The top beam of an axle jack pivots on a 40 mm pin at one end of its scissor arms, and two lugs connect that pin to the beam's flat underside, 35 mm above the pin's axis. The beam is a 200 mm wide tube with 12 mm corner radii, and the arms that hold the pin have their inner faces 103 mm from the beam's middle. Folded under its rated 66.7 kN, the jack puts about 33 kN on this pivot, half on each lug, pushing upward. The pin turns slowly in the lugs and is greased at service. Yearly need: 300.

The pin pushes the lug up against the beam, so the welds mostly locate it and the plate itself carries the load. A 20 mm S355 plate, 80 mm wide, is laser-cut, has its pin hole drilled to 40.5 mm, and is welded to the beam and powder-coated with it.

Bearing on the pin is modest: 16.5 kN / (40 × 20) = 21 MPa. The thickness also gives the pin a long enough seat to turn in without wearing a groove.

The plate runs 40 mm below the pin's axis, which leaves almost 20 mm of steel under the hole and the same on each side. Its two lower corners are rounded to 30 mm. The 80 mm upper edge spreads the push along the tube's wall. At 20 mm thick the lug can stand on the flat just inside the tube's corner, close to the side wall that takes the load.

CAD program (OpenSCAD, mm):

```openscad
// Top lug.

$fn = 96;

PLAY = 0.5; // pins keep the size of their bright bar, and their holes are this much larger
JACK_T = 20;
JACK_PIN = 40;
TOP_RISE = 35;
slot = JACK_PIN + PLAY;
rise = TOP_RISE;

width = 80;
drop = 40; // from the pin's axis to the rounded end
corner = 30;
eps = 0.01;

module outline() {
    hull() {
        for (x = [-1, 1])
            translate([x * (width / 2 - corner), corner - drop])
                circle(r = corner);
        translate([-width / 2, corner - drop])
            square([width, rise + drop - corner]);
    }
}

difference() {
    linear_extrude(height = JACK_T, center = true)
        outline();
    cylinder(d = slot, h = JACK_T + 2 * eps, center = true);
}
```
